- Sliding anchor for a grip cord on the forearm of a child's prosthetic hand. A parent tightens the cord with a screwdriver. 150 a year.
- It slides in a lane 5.4 mm square and 27.2 long, open toward the hand and closed at the rear by a 2.4 mm wall.
- A countersunk wood screw, 2.5 × 20, comes through that wall and draws the pin back. Its tip reaches 16.5 mm into the lane.
- At least 5 mm of take-up is needed.
- The cord is 0.6 mm fishing line that loops through the pin's free end. It slides there under load as two fingers even out, and it must not fray.
- Worst pull: 34 N in each leg of the loop, 68 N in all.
- The free end may stand up to 12 mm out of the lane.

The cord slides under 68 N, so the eye is no plain drilled hole. It curves round a bollard of 2.1 mm radius, and the line meets no edge. The pressure is 68 / (2 × 2.1 × 0.6) = 27 MPa. Beside the eye, which is 2.6 mm wide, two webs of 1.2 × 5 mm carry the pull at about 6 MPa.

The bar is 5 mm square, which gives 0.2 mm of play on each side and keeps it from turning with the screw. At 30 mm long it can stand 9.5 mm out of the lane and still have 6.7 mm to travel. The screw then already reaches 9.8 mm into it and holds by about 7 mm, since the first 2.5 mm of its point is thinner than the pilot. Its pilot is 2.1 mm and 18 deep, in which it cuts its own thread, so no nut is needed.

It is printed solid in PLA, lying down with the bollard upright, so that the cord pulls and slides along the beads.

CAD program (FreeCAD, mm):

```python
"""Tensioner pin. Along +x from its front end, with the eye upright."""

import FreeCAD as App
import Part
from FreeCAD import Vector

PLAY = 0.3                   # chamfer on all the bar's edges
LEAD_IN = 0.3                # chamfer at the pilot's mouth
BAR_SIDE, BAR_LENGTH = 5, 30
EYE, EYE_CORNER = 2.6, 0.6
BOLLARD_AT, BOLLARD_R = 1.5, 2.1                 # the eye curves round this, so that the cord slides on no edge
SCREW_PILOT = 2.1
PILOT_DEPTH = 18


def funnel(d):
    """The lead-in of a hole that runs along +z from the origin."""
    return Part.makeCone(d / 2 + 2 * LEAD_IN, d / 2 - LEAD_IN, 3 * LEAD_IN, Vector(0, 0, -LEAD_IN))


def rounded_square(side, radius, centre):
    """A face in the XY plane."""
    h = side / 2 - radius
    arcs = []
    for i, (x, y) in enumerate([(h, h), (-h, h), (-h, -h), (h, -h)]):
        arcs.append(Part.makeCircle(radius, centre + Vector(x, y, 0), Vector(0, 0, 1), 90 * i, 90 * i + 90))
    edges = []
    for i in range(4):
        edges.append(Part.makeLine(arcs[i - 1].Vertexes[-1].Point, arcs[i].Vertexes[0].Point))
        edges.append(arcs[i])
    return Part.Face(Part.Wire(edges))


bar = Part.makeBox(BAR_LENGTH, BAR_SIDE, BAR_SIDE, Vector(0, -BAR_SIDE / 2, -BAR_SIDE / 2))
bar = bar.makeChamfer(PLAY, bar.Edges)

# the eye runs round a bollard and sinks the cord 0.4 into the bar's sides
# its profile lies in front of the bar, which keeps the seam out of the eye's faces
profile = rounded_square(EYE, EYE_CORNER, Vector(BOLLARD_AT - BOLLARD_R - EYE / 2, 0, 0))
bar = bar.cut(profile.revolve(Vector(BOLLARD_AT, 0, 0), Vector(0, 1, 0), 360))

# pilot in which the screw cuts its thread
bar = bar.cut(Part.makeCylinder(SCREW_PILOT / 2, PILOT_DEPTH, Vector(BAR_LENGTH, 0, 0), Vector(-1, 0, 0)))
mouth = App.Placement(Vector(BAR_LENGTH, 0, 0), App.Rotation(Vector(0, 1, 0), -90))
bar = bar.cut(funnel(SCREW_PILOT).transformed(mouth.toMatrix()))

result = bar
Part.show(result)
```
